- Guards the outer edge of a gangway from a stair's head to a crane girder; one at hand height and one at knee height.
- Datum: the middle of the landing's stair edge; x runs toward the girder, y away from the stairs.
- Floor: from x = −800 to 1,600 mm, and from y = 0 to 930 mm. The edges at x = −800 and y = 930 are open to a drop.
- Posts: three, 120 mm square, with centres at x = −300, 300 and 1,530 mm. Their inner faces are at y = 791 mm.
- There is no post on the short side.
- Load: a person's push of 300 N anywhere, also at a free end.
- It must be comfortable to grip, with no sharp corner.
- Outdoors. 60 a year.

One tube guards both open edges: 770 mm along the short side, then 2,370 mm to the girder. Bending it saves a mitred and welded corner, and the 100 mm radius lets a hand slide round.

The tube is S235, 42.4 × 2.6 mm, a size that a hand closes round. Its straight run lies at y = 770 mm, so it touches the posts' inner faces and is welded there, and nothing interrupts the grip.

The short side has no post and hangs from the corner. A push of 300 N at its free end bends the tube with 300 N × 770 mm = 231 N·m, or 76 MPa, and moves the end by about 9 mm. That is stiff enough to spare a fourth post.

Both ends are deburred and closed with rubber plugs for 42.4 × 2.6 mm tube, whose heads cover the cut edge. Open ends, cut square, would miss the need for no sharp corner: a hand that slides off the free end would meet a raw edge, and rain would get in. The plugs are pressed in after welding and painting, since the girder end lies only 10 mm past a post, and the heat of its weld would spoil the rubber.

The same piece serves at both heights.

CAD program (build123d, mm):

```python
"""Gangway rail."""

from build123d import *

PORTAL_X = 7300  # inner faces of legs and girders
GIRDER_W = 1200
HANDRAIL = (42.4, 2.6)
HANDRAIL_BEND = 100
STAIR_X = -10000
LANDING_RAIL = (770, 770)
GANGWAY = -STAIR_X - PORTAL_X - GIRDER_W + 100  # from the stairs' middle onto the girder
Z = Vector(0, 0, 1)


def bent_tube(line, diameter, wall, radius):
    with BuildLine() as path:
        FilletPolyline(*line, radius=radius)
    with BuildSketch(Plane((*line[0], 0), x_dir=Z, z_dir=Vector(line[1]) - Vector(line[0]))) as section:
        Circle(diameter / 2)
        Circle(diameter / 2 - wall, mode=Mode.SUBTRACT)
    sweep(section.sketch, path.wire())


GANGWAY_LINE = [(-LANDING_RAIL[0], 0), (-LANDING_RAIL[0], LANDING_RAIL[1]), (GANGWAY, LANDING_RAIL[1])]

with BuildPart() as rail:  # both ends are deburred, and plugged after welding and painting
    bent_tube(GANGWAY_LINE, *HANDRAIL, HANDRAIL_BEND)

result = rail.part
```
